- Worm wheel that swings a robot hand's thumb through 90°.
- Sits on a shaft of 4.21 mm diameter with one flat 1.56 mm from its axis. The shaft is pressed in from below.
- Runs between two lugs 5.2 mm apart; the thumb's bracket passes 6.1 mm from the axis.
- Mates with a hardened, polished worm, single start, right hand, module 0.5, pitch diameter 6, with its axis 8.2 mm away. Reduction 20:1.
- Peak torque 1.42 N m; it must hold still when the motor has no current.
- It is open to the room, so grease gets lost and dust gets in. The worm is buried and hard to reach, so this wheel should be the one to wear out.
- 400 a year, plus spares.

Since this wheel should wear before the worm, I make it of phosphor bronze, which also copes better than steel with scarce grease against a hard worm.

Twenty teeth of module 0.5 have a pitch radius of 5 mm, so the peak load is 1.42 / 0.005 = 284 N. The width is 5 mm, 0.1 mm clear of each lug. The teeth are throated, so that they wrap round the worm.

A plain wheel would want a centre distance of 8.0 mm. The extra 0.2 mm is taken up by a profile shift of 0.4 module, which thickens the tooth roots, where a small wheel is weakest. The tips reach about 6.0 mm at the wheel's edges and just pass the bracket.

The blank is turned with its throat, the D-shaped bore is broached 0.012 mm under the shaft, and the teeth are milled about that bore. A chamfer on the lower face leads the shaft in.

The model, in CadQuery:

```python
"""Swing wheel."""

import math
import cadquery as cq

LEAD_IN = 0.3  # chamfer where pieces are pushed together
MODULE, PRESSURE_ANGLE, BACKLASH = 0.5, 20, 0.05
WORM_PITCH_D = 6
WORM_D = WORM_PITCH_D + 2 * MODULE
LEAD = math.pi * MODULE
SWING_TEETH = 20
PROFILE_SHIFT = {SWING_TEETH: 0.4}  # thickens the roots of the small bronze wheel
SWING_WHEEL_W = 5
THROAT_ROOT_R, THROAT_TIP_R = WORM_D / 2 + MODULE / 4, 12  # how a throated wheel's roots and tips curve round its worm
WHEEL_SEAT = (4.2, 1.55)


def turn(point, angle):
    """A point of a sketch, turned about the sketch's origin."""
    x, y = point
    c, s = math.cos(math.radians(angle)), math.sin(math.radians(angle))
    return (x * c - y * s, x * s + y * c)


def flatted(diameter, flat):
    """A round section with one flat, that far from the axis."""
    radius = diameter / 2
    y = math.sqrt(radius**2 - flat**2)
    return cq.Workplane("XY").moveTo(flat, -y).threePointArc((-radius, 0), (flat, y)).close()


def lead_in(point, way, diameter):
    """The cone that chamfers the mouth of a hole, which faces that way."""
    way = cq.Vector(*way)
    start = cq.Vector(*point) - way * (2 * LEAD_IN)
    return cq.Solid.makeCone(diameter / 2 - LEAD_IN, diameter / 2 + LEAD_IN, 2 * LEAD_IN, start, way)


def pitch_radius(teeth):
    return MODULE * teeth / 2


def centres(teeth):
    return pitch_radius(teeth) + PROFILE_SHIFT.get(teeth, 0) * MODULE + WORM_PITCH_D / 2


def tip_radius(teeth, z):
    """Of a throated wheel, that far from its mid-plane."""
    return centres(teeth) - WORM_PITCH_D / 2 + MODULE + THROAT_TIP_R - math.sqrt(THROAT_TIP_R**2 - z * z)


def gap_flank(teeth, z, count=6):
    """From root to tip, the flank that the worm's thread generates in the plane z, on the +y side of a tooth gap that lies on +x."""
    pitch, axis, reach = pitch_radius(teeth), centres(teeth), math.sqrt(THROAT_ROOT_R**2 - z * z)

    def swept(radius, share):
        depth = reach + share * (axis - radius - reach)
        half = (LEAD / 2 + BACKLASH) / 2 - (math.hypot(depth, z) - WORM_PITCH_D / 2) * math.tan(math.radians(PRESSURE_ANGLE))
        thread = half + LEAD * math.atan2(z, depth) / math.tau
        roll = math.acos(min((axis - depth) / radius, 1))
        return math.degrees(thread / pitch + abs(roll - radius * math.sin(roll) / pitch))

    radii = [axis - reach + (tip_radius(teeth, z) - axis + reach) * (k / count) ** 2 for k in range(count + 1)]
    return [turn((radius, 0), max(swept(radius, k / 80) for k in range(81))) for radius in radii]


def throated_wheel(teeth, width):
    """A wheel about z whose teeth wrap round the worm, and bear on it along lines; one is centred on +x."""
    sections = []
    for z in (width * k / 6 for k in range(-3, 4)):
        rising = [turn(p, -180 / teeth) for p in gap_flank(teeth, z)]
        falling = [turn((u, -v), 180 / teeth) for u, v in reversed(gap_flank(teeth, -z))]
        flanks = [[turn(p, 360 * k / teeth) for p in flank] for k in range(teeth) for flank in (rising, falling)]
        section = cq.Workplane("XY", origin=(0, 0, z))
        for flank, onward in zip(flanks, flanks[1:] + flanks[:1]):
            section = section.spline(flank, parameters=list(range(len(flank)))).lineTo(*onward[0])
        sections.append(section.wire().val())
    return cq.Workplane(obj=cq.Solid.makeLoft(sections))


result = (
    throated_wheel(SWING_TEETH, SWING_WHEEL_W)
    .cut(flatted(*WHEEL_SEAT).extrude(SWING_WHEEL_W, both=True))
    .cut(cq.Workplane(obj=lead_in((0, 0, -SWING_WHEEL_W / 2), (0, 0, -1), WHEEL_SEAT[0])))
)
```
